The floor of a film carriage, which a mast raises and lowers. Datum: the rear face of its upright back plate (x = 0), that plate's middle (y = 0) and the floor's underside.

It locates, in mm:

- two roller seats with 34 mm spigots and three M5 threads on 51 mm circles: (225, −76), (225, 28)
- idler shafts with M6 ends: (203, 80), (203, −24), (203, −128); tie rod, likewise: (83, −187)
- a 14 mm pivot bush: (227, −176)
- a 16 mm square post: (242, −138)
- a 20 mm film spindle: (130, 215), with a 15 kg roll
- an M12 × 1 switch: (150, 42).

The back plate is 200 mm wide. The carriage weighs 75 kg, centred 150 mm behind it.

Below hangs a safety plate on 10 mm pins at (25, −50), (80, 190), (173, −138) and (255, 110). It tilts, and rises flat against the underside. Indoors; 200 a year.

The safety plate closes against the underside, so nothing may stand out there. That settles the fastenings: all ten screws are countersunk from below, and the film spindle is welded in from below.

I use 12 mm S235. If the floor alone carried the carriage, 736 N at 150 mm would bend it with 110 N m along the 200 mm weld to the back plate, which is 23 MPa. The thickness also gives the countersinks depth and the switch a full thread.

The outline is laser-cut. It is a rectangle under the rollers, with a rounded lobe that reaches out only as far as the spindle needs; the roll itself may overhang. The pins hang in 11 mm holes, 1 mm wide of them, so that the safety plate can tilt without jamming.

Roller seats and pivot must stay true to each other, so those holes are finished after the back plate, post and spindle are welded on.

The part in FreeCAD (millimetres):

```python
"""Base plate. The back plate's rear face lies at x = 135 here, so each x is 135 mm more than in the brief; y and z are the same."""

import math
import FreeCAD as App
import Part
from FreeCAD import Vector

UP = Vector(0, 0, 1)


def polar(radius, angle, centre=(0, 0)):
    return (centre[0] + radius * math.cos(math.radians(angle)), centre[1] + radius * math.sin(math.radians(angle)))


CLEAR = {3: 3.4, 4: 4.5, 5: 5.5, 6: 6.6, 8: 9, 10: 11, 12: 13.5}  # ISO 273 medium
SUNK_HEAD = 2.24  # ISO 10642, times the thread
BUSH_SEAT = 2
CARRIAGE_X, CARRIAGE_REAR, CARRIAGE_LEFT, CARRIAGE_RIGHT = 135, 415, -200, 100
BASE_T = 12
BASE_CORNER = 35
SLOW_AT, FAST_AT, DANCER_AT = (360, 28), (360, -76), (362, -176)
IDLERS_AT = [(338, 80 - 104 * k) for k in range(3)]
TIE_ROD_AT = (218, -187)
TRIP_SWITCH_AT = (285, 42)
TRIP_PINS = ((308, -138), (160, -50), (215, 190), (390, 110))
TRIP_PIN_D = 10
ROLL_AT = (265, 215)
ROLL_LOBE = 60
SEAT_SPIGOT = 34
SEAT_PCD = 51
DANCER_PIVOT_D = 12
ROLL_SHAFT_D = 20


def outline(corners):
    """A face through corners (u, v) or (u, v, radius)."""
    points = [Vector(c[0], c[1], 0) for c in corners]
    bends = []
    for k, corner in enumerate(corners):
        point = points[k]
        if len(corner) > 2 and corner[2]:
            radius = corner[2]
            back = (points[k - 1] - point).normalize()
            ahead = (points[(k + 1) % len(points)] - point).normalize()
            half = back.getAngle(ahead) / 2
            start = point + back * (radius / math.tan(half))
            middle = point + (back + ahead).normalize() * (radius / math.sin(half) - radius)
            end = point + ahead * (radius / math.tan(half))
            bends.append((start, middle, end))
        else:
            bends.append((point,))
    edges = []
    for k, bend in enumerate(bends):
        edges.append(Part.LineSegment(bends[k - 1][-1], bend[0]).toShape())
        if len(bend) == 3:
            edges.append(Part.Arc(*bend).toShape())
    return Part.Face(Part.Wire(edges))


def plate(corners, thickness):
    return outline(corners).extrude(UP * thickness)


def holes(d, spots, way, depth):
    return [Part.makeCylinder(d / 2, depth, spot, way) for spot in spots]


def cones(d0, d1, spots, way, length):
    return [Part.makeCone(d0 / 2, d1 / 2, length, spot, way) for spot in spots]


def sunk(d, spots, way, depth):
    """Clearance holes for ISO 10642 screws."""
    return (holes(CLEAR[d], spots, way, depth)
            + cones(SUNK_HEAD * d, CLEAR[d], spots, way, (SUNK_HEAD * d - CLEAR[d]) / 2))


def on(z, spots):
    return [Vector(x, y, z) for x, y in spots]


def ring_of(count, pcd, centre=(0, 0), first=45):
    return [polar(pcd / 2, first + k * 360 / count, centre) for k in range(count)]


SEAT_SCREWS = [spot for centre in (FAST_AT, SLOW_AT) for spot in ring_of(3, SEAT_PCD, centre, 0)]
BASE_PLAN = [(CARRIAGE_X, CARRIAGE_LEFT, BASE_CORNER), (CARRIAGE_REAR, CARRIAGE_LEFT, BASE_CORNER), (CARRIAGE_REAR, CARRIAGE_RIGHT + BASE_CORNER, BASE_CORNER),
             (ROLL_AT[0] + ROLL_LOBE / 2, ROLL_AT[1] + ROLL_LOBE, ROLL_LOBE), (ROLL_AT[0] - ROLL_LOBE, ROLL_AT[1] + ROLL_LOBE, ROLL_LOBE), (CARRIAGE_X, CARRIAGE_RIGHT)]

part = plate(BASE_PLAN, BASE_T)
cuts = holes(TRIP_PIN_D + 1, on(0, TRIP_PINS), UP, BASE_T)
cuts += holes(12, on(0, [TRIP_SWITCH_AT]), UP, BASE_T)
cuts += holes(SEAT_SPIGOT + 0.3, on(0, [FAST_AT, SLOW_AT]), UP, BASE_T)
cuts += holes(DANCER_PIVOT_D + BUSH_SEAT, on(0, [DANCER_AT]), UP, BASE_T)
cuts += holes(ROLL_SHAFT_D + 0.2, on(0, [ROLL_AT]), UP, BASE_T)
cuts += sunk(5, on(0, SEAT_SCREWS), UP, BASE_T)
cuts += sunk(6, on(0, [*IDLERS_AT, TIE_ROD_AT]), UP, BASE_T)

result = part.cut(cuts).removeSplitter()
Part.show(result)
```
